Three M4 x 12 screws in a row need a thread inside a closed square tube, where no spanner reaches. Please design the part that gives it to them.

The tube is 50.8 mm square with 3.2 mm walls. From its open mouth, the screws enter one wall at 6, 39 and 72 mm, in a row 17 mm off the tube's axis. They first pass a 4 mm strip and the tube's wall. A bearing block fills the tube from 82 mm inward, and a motor 37 mm in diameter lies on the axis.

When a wheel lands hard, one screw may have to hold about 400 N across its axis, by clamping. The part goes in through the mouth and must line up by feel. There are two rows in each of two tubes: four parts a year. Mass is tight. Offcuts of steel, aluminium and titanium plate are at hand.

One bar with three threads replaces three loose nuts and can't turn in the tube. It is cut by laser from a 4 mm titanium grade 2 offcut, which is lighter than steel, then drilled and tapped M4.

Its length does the lining up. At 78 mm, with the holes on a 33 mm pitch about its middle, the screws meet the threads when the bar's end is flush with the tube's mouth. Its far end stays 4 mm short of the bearing block.

It is 10 mm wide, so on the 17 mm row it reaches to 0.2 mm from the tube's side wall, which guides it. Its inner corner stays 3 mm clear of the motor. After strip and wall, 4.8 mm of each screw is left, which fills all 4 mm of thread.

CAD program (CadQuery, mm):

```python
"""Nut bar. Slides into a corner of the square tube, flush with its mouth, and takes one row of its screws. x = 0 is the bar's middle, 39 mm in from the mouth."""

import cadquery as cq

PLATE = 4
COVER_SCREW_PITCH = 33
NUT_BAR_L, NUT_BAR_W = 78, 10

result = (
    cq.Workplane("XY")
    .box(NUT_BAR_L, NUT_BAR_W, PLATE, centered=(True, True, False))
    .edges("|Z")
    .fillet(1)
    .faces(">Z")
    .workplane(origin=(0, 0, PLATE))
    .rarray(COVER_SCREW_PITCH, 1, 3, 1)
    .hole(4)  # M4
)
```
